Each of a mower's four driven wheels bolts to this part, which sits on a 40 mm steel hub; 1,600 a year. The wheel's disc, 4 mm thick in all, has four M10 bolts on a 66 mm circle, put in from outside. Between them, turned by 45°, four M8 nuts stand out of the disc on a 108 mm circle, on this part's side, and need room for a socket. The gearbox ends 15 mm behind the disc's face. Peak torque is 80 N m, with knocks from stones and kerbs, in mud.

The bolts come from outside and nobody can reach behind the disc, so the threads must be in this part. Ten millimetres of S235 give an M10 bolt a full diameter of thread and leave 5 mm to the gearbox.

At 80 N m each bolt carries 80 / 0.033 / 4 = 606 N across, which is little; thread depth and knocks decide the thickness.

A square of 72 mm puts metal only where the bolts are, in its corners. Its flats lie toward the M8 nuts and leave about 10 mm beside them for a socket. A round plate with the same edge beyond the bolts would be about 92 mm across and would nearly touch the nuts. The corners are rounded to 12 mm.

The middle is cut to 40.2 mm, so it slips on the hub and is welded there. The laser cuts the outline and holes, and the four holes are then tapped.

CAD program (build123d, mm):

```python
"""Hub flange."""

import math
from build123d import *

HUB_D = 40
HUB_FLANGE = 72
HUB_FLANGE_T = 10
WHEEL_PCD = 66


def sin(angle):
    return math.sin(math.radians(angle))


def cos(angle):
    return math.cos(math.radians(angle))


def polar(r, angle, centre=(0, 0)):
    return centre[0] + r * cos(angle), centre[1] + r * sin(angle)


def ring(pcd, count, first=45, centre=(0, 0)):
    return [polar(pcd / 2, first + 360 * k / count, centre) for k in range(count)]


def pierce(d, points):
    """Round holes in the open sketch."""
    with Locations(*points):
        Circle(d / 2, mode=Mode.SUBTRACT)


with BuildPart() as plate:
    with BuildSketch():
        RectangleRounded(HUB_FLANGE, HUB_FLANGE, 12)
        pierce(HUB_D + 0.2, [(0, 0)])
        pierce(10, ring(WHEEL_PCD, 4))  # M10
    extrude(amount=HUB_FLANGE_T)

result = plate.part
```
